Along each side of a short roller deck, totes of up to 100 kg slide past a guide that must lead them in from either end without scuffing them. Measured from the deck's middle and from the roller tops, four steel angles hold it from behind, each with two tapped M5 holes 30 mm apart, the pairs centred at ±105 and ±315 mm and 72 mm up; the guide passes over a cover 40 mm up when set wide, and may not reach beyond 467 mm from the middle. A tote presses sideways with up to 200 N between the angles and about 50 N at the ends, which may give way a little; 300 a year.

The guide needs a slippery face that spares the totes, and enough stiffness between its supports. It is routed from 20 mm HDPE plate, 930 mm long and 40 mm high.

The screws of neighbouring angles stand 180 mm apart. With 200 N at the middle it bends 0.9 mm, taking a modulus of 1,000 MPa.

From 250 mm out, the face tapers from 20 to 8 mm at the tip, about 3 degrees, so each strip opens the lane by 12 mm at both ends. The thin tips are springy and bend about 5 mm under 50 N.

The lower edge is 44 mm above the rollers, 4 mm over the cover. Eight holes, 5.5 mm wide, lie 28 mm above that edge. Their counterbores, 11 mm wide, leave 8 mm of plastic under the screw heads. Even in the tapered part, where the strip is 15.5 mm thick, the heads stay well below the face.

Round holes alone would leave too little room for warmth. HDPE grows about 0.17 mm per metre and kelvin more than the steel behind it, so 15 K shifts the outermost holes, 330 mm out, by 0.8 mm. Round ones would have 0.25 mm of play, and the strip would strain against its screws. So the six holes beyond ±90 mm are slots 7.5 mm long, with 1.25 mm of play each way, in counterbores 13 mm long; the two at ±90 mm, which shift by only 0.23 mm, are round and keep the strip centred. The screws are only lightly tightened, with thread locker, so that the strip can slide under their heads. The same 15 K moves each tip out by 1.2 mm. From 466 mm it would reach 467.2 mm, where 467 mm is allowed, so the strip ends at 465 mm and reaches 466.2 mm.

CAD program (FreeCAD, mm):

```python
"""Guide strip. Lies on its outer face; x = 0 is the deck's middle, y = 0 the strip's lower edge.

GUIDE_Z and GUIDE_SCREW_Z are heights above the floor, where the roller tops are at 481.
"""

import FreeCAD as App
import Part
from FreeCAD import Vector

BOTH = (-1, 1)
CLEAR = {3: 3.4, 4: 4.5, 5: 5.5, 6: 6.6, 8: 9, 10: 11}  # clearance holes
ROW_PITCH = 30
GUIDE_X = 465
GUIDE_Z = (525, 565)
GUIDE_T = 20
GUIDE_TIP = 8
GUIDE_TAPER = 250
GUIDE_SCREW_Z = 553
GUIDE_SINK = 8
GUIDE_SINK_D = 11
GUIDE_SLIDE = 2  # the slots are this much longer than wide
BRACKET_X = (-315, -105, 105, 315)
GUIDE_SCREW_X = [x + s * ROW_PITCH / 2 for x in BRACKET_X for s in BOTH]


def holes(z, spots, d, depth):
    return [Part.makeCylinder(d / 2, depth, Vector(x, y, z)) for x, y in spots]


def slots(z, spots, length, width, depth):
    r = width / 2
    c = length / 2 - r
    outline = Part.Wire([
        Part.LineSegment(Vector(-c, -r, z), Vector(c, -r, z)).toShape(),
        Part.Arc(Vector(c, -r, z), Vector(c + r, 0, z), Vector(c, r, z)).toShape(),
        Part.LineSegment(Vector(c, r, z), Vector(-c, r, z)).toShape(),
        Part.Arc(Vector(-c, r, z), Vector(-c - r, 0, z), Vector(-c, -r, z)).toShape(),
    ])
    slot = Part.Face(outline).extrude(Vector(0, 0, depth))
    return [slot.translated(Vector(x, y, 0)) for x, y in spots]


def mirrored(half):
    """An outline from its half on the +x side."""
    return half + [(-x, z) for x, z in half[::-1]]


half = [(GUIDE_X, 0), (GUIDE_X, GUIDE_TIP), (GUIDE_TAPER, GUIDE_T)]
height, screw = GUIDE_Z[1] - GUIDE_Z[0], GUIDE_SCREW_Z - GUIDE_Z[0]
points = [Vector(x, 0, z) for x, z in mirrored(half)]
part = Part.Face(Part.makePolygon(points + points[:1])).extrude(Vector(0, height, 0))
spots = [(x, screw) for x in GUIDE_SCREW_X]
fixed, free = spots[3:5], spots[:3] + spots[5:]  # the two inner screws centre the strip; under the others it slides as it warms
part = part.cut(holes(0, fixed, CLEAR[5], GUIDE_T))
part = part.cut(holes(GUIDE_SINK, fixed, GUIDE_SINK_D, GUIDE_T))
part = part.cut(slots(0, free, CLEAR[5] + GUIDE_SLIDE, CLEAR[5], GUIDE_T))
part = part.cut(slots(GUIDE_SINK, free, GUIDE_SINK_D + GUIDE_SLIDE, GUIDE_SINK_D, GUIDE_T))

result = part.removeSplitter()
Part.show(result)
```
